A flat steel disc comes down on a cloth panel, which then turns together with it while its edge is sewn. The disc needs a soft face.

- The disc is 140 mm in diameter.
- A hub, 36 mm in diameter, stands 13 mm down from its underside at the centre, and must never touch the cloth.
- The disc presses with up to 30 N, its own weight included.
- The face must grip cloth of about 1 mm without marking it, and slip neither on the cloth nor on the disc.
- It wears, so it should be cheap to renew.
- 60 a year.

The face has to grip over a wide area at low pressure, so it is a foam ring as large as the disc, glued to its underside.

With an outside diameter of 140 mm and a 40 mm hole, it has 14,100 mm² of face. At 30 N that is about 2 kPa, too little to mark cloth, while the wide ring gives the grip a long lever against twisting.

The thickness comes from the hub. At 18 mm the foam reaches 5 mm below it, so it may sink by over a quarter before metal meets cloth. The grade must be firm enough to stay within that at 2 kPa.

The hole leaves 2 mm around the hub, so that the foam doesn't rub on it. A plain ring cut from sheet is quickly replaced.

CAD program (CadQuery, mm):

```python
"""Disc foam."""

import cadquery as cq

DISC_D = 140
FOAM_T = 18
HUB_D = 36

result = (
    cq.Workplane("XY")
    .circle(DISC_D / 2)
    .circle((HUB_D + 4) / 2)
    .extrude(-FOAM_T)
)
```
